- The front wheel arm of a tracked robot: it holds a twin road wheel ahead of its pivot and presses on a lying spring. The same part should serve the left and right sides.
- Datum: the pivot axis, x rearward, z up, at rest. Wheel axis at (-135, -116).
- Pivot: two flanged bushes, 30 × 34 × 26 mm with 2 mm flanges, between faces 116.4 mm apart.
- Wheel: two 25 × 52 × 15 mm ball bearings. The wheel's halves stand 60 mm apart.
- Spring: 62 mm outside, 42 mm inside, its front end at (-80, 125), pointing rearward. It pushes with up to 4.8 kN.
- Stops: six 12 mm pins at 31 mm radius, at 30°, 90° and so on, reaching 10.2 mm in from the inner of the two faces. The wheel rises through 19°.
- Worst blow at a stop: 3,450 N m, estimated.
- 200 a year, outdoors.

The arm is a bell crank with a hub, a lower limb to the wheel and an upper one to the spring. At 200 a year a sand casting gives this shape cheaply in tooling, and ductile iron stands the blows. Draft from the middle plane is 1.5° on the hub and the wheel boss and 3° on the limbs.

The blow puts 3,450 / 0.178 = 19.4 kN on the wheel. Where the lower limb leaves the hub it is 28 mm thick and 54 mm deep, which gives about 190 MPa.

The hub is 112 mm wide and 88 mm across, so the stop slots fit round the bush. They are 9 mm deep and cut in both faces, and the arm is symmetrical about its middle, so one part serves both sides. The wheel boss is 54 mm wide, inside the 60 mm gap.

A tapered spigot, 41 mm at its foot, centres the spring. Four 9 mm holes in the limbs clamp the casting to the mill's table.

The part in CadQuery (millimetres):

```python
"""Leading arm. The origin is the middle of the pivot axis; x points rearward, y up (the brief's z), and z lies along the axis."""

import math
import cadquery as cq

SIDES = (-1, 1)  # the arm's two faces, along z
BAND_T = 18
TREAD_H = 10
WHEEL_D = 152
WHEEL_Z = TREAD_H + BAND_T + WHEEL_D / 2
LEAD_REACH = (-135, WHEEL_Z - 220)
ARM_HUB_D, ARM_HUB_W, ARM_BOSS_D, ARM_BOSS_W, ARM_WEB, DRAFT = 88, 112, 68, 54, 28, 1.5
ARM_SWING = 19
STOP_R = 31
STOP_D = 12
STOP_ANGLES = range(30, 360, 60)
BUSH_D = 34
SPRING_D = 62
SPRING_WIRE = 10
PAD_D = 58
LEAD_PAD = (-80, 125)
WEB_ASIDE = 8  # the web under a pad lies so far off its line, clear of the spring
CLAMP_HOLES = [(-45, -39), (-82, -70), (-51, 38), (-89, 75)]
B6205 = (25, 52, 15)
SEAT_FIT = 0.01
BUSH_FIT = 0.05
CLEAR = {3: 3.4, 4: 4.5, 5: 5.5, 6: 6.6, 8: 9, 10: 11, 12: 13.5, 16: 17.5}


def drafted_web(end, root, tip, aside):
    """A web from the pivot to end, widest at mid-thickness."""
    slope = math.tan(math.radians(DRAFT))
    along = end.normalized()
    across = cq.Vector(-end.y, end.x).normalized()
    outlines = []
    for z in (-ARM_WEB / 2, 0, ARM_WEB / 2):
        less = abs(z) * slope * 2
        points = [
            across * (less - root),
            end + across * (less - tip),
            end + along * (tip - less),
            end + across * (tip - less),
            across * (root - less),
            along * (less - 10),
        ]
        shift = across * aside + cq.Vector(0, 0, z)
        outlines.append(cq.Wire.makePolygon([p + shift for p in points], close=True))
    return cq.Workplane(obj=cq.Solid.makeLoft(outlines, True))


def drafted_boss(d, width):
    """A round boss about z, widest at mid-width."""
    end_r = d / 2 - width / 2 * math.tan(math.radians(DRAFT))
    return (
        cq.Workplane("XZ")
        .polyline([(0, -width / 2), (end_r, -width / 2), (d / 2, 0), (end_r, width / 2), (0, width / 2)])
        .close()
        .revolve(360, (0, 0), (0, 1))
    )


def arm_limbs(reach, pad, way):
    """The arm as cast: hub, web, wheel boss, and the spring's pad with its spigot, which faces along way."""
    pad_root = cq.Vector(*pad) - cq.Vector(*way) * 48
    boss = drafted_boss(ARM_BOSS_D, ARM_BOSS_W).rotate((0, 0, 0), (0, 0, 1), -90).translate((*reach, 0))
    arm = (
        drafted_boss(ARM_HUB_D, ARM_HUB_W)
        .union(drafted_web(cq.Vector(*reach), 28, 24, 0))
        .union(drafted_web(pad_root, 24, 13, WEB_ASIDE))
        .union(boss)
    )
    arm = arm.edges("%CIRCLE").filter(lambda e: abs(abs(e.Center().z) - ARM_WEB / 2) < 0.01).fillet(4)

    stem, bore = 42, SPRING_D - 2 * SPRING_WIRE
    section = [
        (0, -stem - 1),
        (26 / 2, -stem),
        (46 / 2, -18),
        (PAD_D / 2, -8),
        (PAD_D / 2, -1.2),
        ((bore + 1) / 2, 0),
        ((bore - 1) / 2, 0),
        ((bore - 4) / 2, 8),
        (0, 10),
    ]
    cup = (
        cq.Workplane(cq.Plane(origin=(*pad, 0), xDir=(0, 0, 1), normal=(-way[1], way[0], 0)))
        .polyline(section)
        .close()
        .revolve(360, (0, 0), (0, 1))
    )
    return arm.union(cup)


def stop_slots(face, swing):
    """The cutters of one face's stop slots."""
    half = (STOP_D + 0.2) / 2

    def at(angle, out=0, on=0):
        c, s = math.cos(math.radians(angle)), math.sin(math.radians(angle))
        return ((STOP_R + out) * c - on * s, (STOP_R + out) * s + on * c)

    slots = cq.Workplane("XY", origin=(0, 0, face * ARM_HUB_W / 2))
    for start in STOP_ANGLES:
        middle, end = start + swing / 2, start + swing
        slots = (
            slots.moveTo(*at(start, half))
            .threePointArc(at(middle, half), at(end, half))
            .threePointArc(at(end, on=half), at(end, -half))
            .threePointArc(at(middle, -half), at(start, -half))
            .threePointArc(at(start, on=-half), at(start, half))
            .close()
        )
    return slots.extrude(-face * 9)


def make_arm(reach, pad, way, swing, clamp_holes):
    arm = arm_limbs(reach, pad, way)
    arm = arm.cut(cq.Workplane("XY").circle((BUSH_D - BUSH_FIT) / 2).extrude(ARM_HUB_W, both=True))
    arm = arm.cut(cq.Workplane("XY").moveTo(*reach).circle(46 / 2).extrude(ARM_HUB_W, both=True))
    for face in SIDES:
        seat = (
            cq.Workplane("XY", origin=(*reach, face * ARM_BOSS_W / 2))
            .circle((B6205[1] - SEAT_FIT) / 2)
            .extrude(-face * B6205[2])
        )
        arm = arm.cut(seat)
        arm = arm.cut(stop_slots(face, swing))  # the stop dowels run in these slots
    # they hold the arm on the mill's table
    clamps = cq.Workplane("XY").pushPoints(clamp_holes).circle(CLEAR[8] / 2).extrude(ARM_HUB_W, both=True)
    return arm.cut(clamps)


LEAD_ARM = (LEAD_REACH, LEAD_PAD, (1, 0))

result = make_arm(*LEAD_ARM, ARM_SWING, CLAMP_HOLES)
```
